- Lid over the servo pockets in a drone's tail panel. It also carries the two servos, so that they come out with it.
- Datum: x forward from the aircraft's origin, s outward along the panel, height from the panel's mid-plane.
- Recess: x = -1115.3 to -1071.2, s = 72.2 to 174.3, floor at height 4.
- Two M3 inserts in the floor, at x = -1090, s = 77 and x = -1096, s = 169.5.
- Servo shafts lie on the mid-plane at x = -1095, s = 112 and at about x = -1098.7, s = 155.5, the second turned 7° with its hinge line. Each has an arm 2 thick, with its eye 13 up, that swings about 25° either way.
- A small fairing is glued over each arm. The servos are glued on below and give up to 0.5 N m.
- Airflow, rain, sun.
- One piece for left and right panels; 120 a year.

The job is a flat lid with two slots, so I rout it from 1 mm ABS sheet with a 2 mm cutter and paint it. A laser would melt the edges and give off hydrogen cyanide. ABS takes glue well, which matters because servos and fairings are bonded to it; those places are masked and stay free of paint.

At 43.5 x 101.5 mm it has 0.3 mm all round in the recess. It rests on the floor, which can only push. At 0.5 N m a pushrod pulls with 38 N, 9 mm above the floor, and so tips the lid with 0.35 N m. One edge then presses on the panel beside the pockets, and the two screws hold the lid down against the rest: about 19 mm from the nearer edge, each carries just under 20 N with both servos at full torque, which is little for an M3 insert. The screws sit near opposite ends, in 3.4 mm holes.

Each slot is 16 x 5 mm. Where the arm passes the lid, about 5 mm above the shaft, it swings some 2.4 mm either way and is under 4 mm in half width, so 8 mm either side is enough. Across, it has 1.5 mm a side. The outer slot is turned with its servo.

A flat plate has no handed side: turned over, it fits the other panel. With 0.1 mm of seating gap, its rear edge stands about half a millimetre proud of the tapering skin.

The model, in FreeCAD:

```python
"""Tail cover, as it lies on the left panel: x forward, y outward along the panel (s); z = 0 is the middle of the lid's thickness, at height 4.6."""

import math
import FreeCAD as App
import Part
from FreeCAD import Vector

TAIL_ROWS = [(24, -1010, -1123, 13.5), (124, -1019, -1123, 13), (260, -1069, -1140, 9)]  # span, leading edge, hinge, thickness
TAIL_HORNS = {"inner": 112, "outer": 152}
TAIL_ARM = 13
ROD_L = 32
TAIL_HORN = (-4, 13)
TAIL_COVER = (-1115, -1071.5, 72.5, 174)
TAIL_COVER_T = 1
TAIL_COVER_SCREWS = [(-1090, 77), (-1096, 169.5)]


def patch(x0, x1, y0, y1, r, thickness):
    """A flat piece with rounded corners about its middle plane."""
    box = Part.makeBox(x1 - x0, y1 - y0, thickness, Vector(x0, y0, -thickness / 2))
    corners = [e for e in box.Edges if e.BoundBox.ZLength > thickness / 2]
    return box.makeFillet(r, corners)


def between(rows, x):
    """The row at x, on straight lines through the given rows."""
    k = min(max(sum(r[0] <= x for r in rows) - 1, 0), len(rows) - 2)
    t = (x - rows[k][0]) / (rows[k + 1][0] - rows[k][0])
    return [a + (b - a) * t for a, b in zip(rows[k][1:], rows[k + 1][1:])]


def tail_hinge(which):
    """A ruddervator's hinge in its left panel: origin at the horn, x forward, y along the hinge, z to the inner face."""
    a, b = TAIL_ROWS[:2] if which == "inner" else TAIL_ROWS[1:]
    span = TAIL_HORNS[which]
    angle = math.degrees(math.atan2(a[2] - b[2], b[0] - a[0]))
    return App.Placement(Vector(between(TAIL_ROWS, span)[1], span, 0), App.Rotation(Vector(0, 0, 1), angle))


def servo_shaft(eye, arm, height):
    """How far ahead of the hinge line a servo's shaft lies, for an upright arm and the standard pushrod."""
    return eye[0] + math.sqrt(ROD_L**2 - (height + arm - eye[1]) ** 2)


TAIL_SHAFT = servo_shaft(TAIL_HORN, TAIL_ARM, 0)

slot = patch(TAIL_SHAFT - 8, TAIL_SHAFT + 8, -2.5, 2.5, 1.5, 2 * TAIL_COVER_T)
slots = [slot.transformed(tail_hinge(which).toMatrix()) for which in TAIL_HORNS]
holes = [Part.makeCylinder(3.4 / 2, 2 * TAIL_COVER_T, Vector(x, y, -TAIL_COVER_T)) for x, y in TAIL_COVER_SCREWS]

result = patch(*TAIL_COVER, 2, TAIL_COVER_T).cut(slots + holes)
Part.show(result)
```
